Design the main member of one side frame of a motorcycle front stand. In its plane, y runs forward from the wheel axle and z up from the floor. At y = 257, z = 19 it ends 3 mm short of a horizontal 32 mm handle tube in line with it; a 27.8 mm plug bridges the joint and reaches 62 mm into this part. A round axle carrier, 20 mm across and 36 long, lies crosswise at y = 0, z = 37.75. On top sits a 25 mm square sleeve, 62 mm long crosswise, standing on its corner with its centre at y = 62, z = 322. A hollow 19 mm brace runs from y = 151, z = 19 to y = 23, z = 201, and must be vented. The sleeve brings 1.47 kN down, up to 84.5 mm to one side; levering puts 210 Nm into the horizontal run at the brace. 20,000 a year, used outdoors.

One bend joins everything: a horizontal leg, a knee of 80 mm radius and an upright that leans 14 degrees toward the handle. In 32 x 2 mm S235 tube (1,331 mm³), 210 Nm gives 158 MPa, and the sleeve's sideways 124 Nm gives 93 MPa.

The carrier sits 5 mm deep in a saddle milled in the outside of the knee, which locates it for welding. The upright's top is squeezed to about 43 x 15 mm, then mitred 31 degrees off square. A round end would give a mitre 37 mm long, wider than the sleeve's face; squeezed, it is 18 mm, and the long side lies along the sleeve, where the sideways moment acts.

The leg's end is sized to 28.18 mm for 65 mm, to take the plug. Two 10 mm holes underneath are for plug welds, which leave no bead in the joint's seam. A 4 mm hole in the upright vents the brace.

The part in FreeCAD (millimetres):

```python
"""Side tube."""

from math import cos, pi, radians, sin, sqrt

import FreeCAD as App
import Part
from FreeCAD import Vector

TUBE_D = 32
TUBE_WALL = 2
BEND_R = 80  # the knee
VENT_D = 4  # lets the air out of a strut while it is welded
WHEEL_D = 75.5
CARRIER_D = 20
CARRIER_L = 36
SADDLE = 5  # depth of the carrier's seat in the knee
PAD_T = 3  # floor pad clipped round the handle tube, as drawn outside it; sprung open on it, the pad stands 1 further out
SEAM_Y = 257  # the end of the leg
LEAN = 14  # of the upright, toward the handle
UPRIGHT_L = 202  # from the knee to the sleeve
FLARE_L = 24
BRACE_Y = 151  # where the brace meets the leg
BRACE_ANGLE = 55
SEAM_GAP = 3
SOCKET_D = 28.18  # both tubes' ends are sized with a 1 7/64 inch cutter
SPIGOT_IN = 62
PLUG_D, PLUGS_AT = 10, (15, 47)  # holes under the leg for the spigot's plug welds, from the leg's end


def way(angle):
    """Unit vector in a side frame's plane, so many degrees up from +y."""
    return Vector(0, cos(radians(angle)), sin(radians(angle)))


AXLE = Vector(0, 0, WHEEL_D / 2)
LEG_Z = TUBE_D / 2 + PAD_T
KNEE_Z = LEG_Z + BEND_R
KNEE = Vector(0, sqrt((BEND_R + (TUBE_D + CARRIER_D) / 2 - SADDLE) ** 2 - (KNEE_Z - AXLE.z) ** 2), KNEE_Z)
UP = way(90 - LEAN)
KNEE_END = KNEE + way(180 - LEAN) * BEND_R
TOP = KNEE_END + UP * UPRIGHT_L
TO_SLEEVE = way(45)
BRACE_FOOT = Vector(0, BRACE_Y, LEG_Z)
BRACE_WAY = way(180 - BRACE_ANGLE)
BRACE_L = (BRACE_FOOT - KNEE_END).dot(way(-LEAN)) / -BRACE_WAY.dot(way(-LEAN))  # between the tubes' axes
BRACE_VENT = BRACE_FOOT + BRACE_WAY * (BRACE_L + TUBE_D / 2 / BRACE_WAY.dot(way(-LEAN)))  # in the upright
FLAT_W, FLAT_RUN = pi * (TUBE_D - TUBE_WALL) / 2 + TUBE_WALL, 1.2 * TUBE_D


def rounded_rect(width, depth, corner, z):
    """Wire of a rectangle with round corners, centred on the z axis."""
    x, y = width / 2 - corner, depth / 2 - corner
    centres = [(x, y), (-x, y), (-x, -y), (x, -y)]
    arcs = [
        Part.makeCircle(corner, Vector(cx, cy, z), Vector(0, 0, 1), 90 * i, 90 * i + 90)
        for i, (cx, cy) in enumerate(centres)
    ]
    edges = []
    for arc, following in zip(arcs, arcs[1:] + arcs[:1]):
        edges += [arc, Part.makeLine(arc.Vertexes[-1].Point, following.Vertexes[0].Point)]
    return Part.Wire(edges)


def flare(inset):
    """The upright's top, from round to nearly shut; inset: 0 for its outside, the wall for its inside."""
    r, shut = TUBE_D / 2 - inset, 0.8
    corner = r * (1 - shut)
    bottom = rounded_rect(2 * r + 0.05, 2 * r + 0.05, r - 0.1, 0)
    top = rounded_rect(
        2 * corner + (FLAT_W - 2 * inset) * shut,
        2 * corner + 2 * (TUBE_WALL - inset) * shut + 0.1,
        corner,
        FLAT_RUN * shut,
    )
    return Part.makeLoft([bottom, top], True, True)


leg_end = Vector(0, SEAM_Y, LEG_Z)
round_end = TOP - UP * FLARE_L


def bent_rod(radius):
    """Leg, knee and the round part of the upright, solid."""
    knee_start = Vector(0, KNEE.y, LEG_Z)
    leg = Part.makeCylinder(radius, SEAM_Y - KNEE.y, leg_end, Vector(0, -1, 0))
    section = Part.Face(Part.Wire(Part.makeCircle(radius, knee_start, Vector(0, -1, 0))))
    knee = section.revolve(KNEE, Vector(-1, 0, 0), 90 + LEAN)
    upright = Part.makeCylinder(radius, UPRIGHT_L - FLARE_L, KNEE_END, UP)
    return leg.fuse([knee, upright])


tube = bent_rod(TUBE_D / 2).cut(bent_rod(TUBE_D / 2 - TUBE_WALL))
flared = flare(0).cut(flare(TUBE_WALL))
flared.Placement = App.Placement(round_end, App.Rotation(Vector(1, 0, 0), -LEAN))
tube = tube.fuse(flared)

# the sleeve lies on this mitre
beyond = Part.makeCylinder(2 * TUBE_D, 2 * TUBE_D, TOP, TO_SLEEVE)
carrier = Part.makeCylinder(CARRIER_D / 2, CARRIER_L, AXLE - Vector(CARRIER_L / 2, 0, 0), Vector(1, 0, 0))
vent = Part.makeCylinder(VENT_D / 2, TUBE_D / 2, BRACE_VENT - way(-LEAN) * (TUBE_D / 4), way(-LEAN))
socket = Part.makeCylinder(SOCKET_D / 2, SPIGOT_IN + SEAM_GAP, leg_end, Vector(0, -1, 0))
plugs = [
    Part.makeCylinder(PLUG_D / 2, TUBE_D / 2, Vector(0, SEAM_Y - back, LEG_Z - TUBE_D / 2 - TUBE_D / 4))
    for back in PLUGS_AT
]

result = tube.cut(beyond).cut(carrier).cut(vent).cut(socket).cut(plugs)
Part.show(result)
```
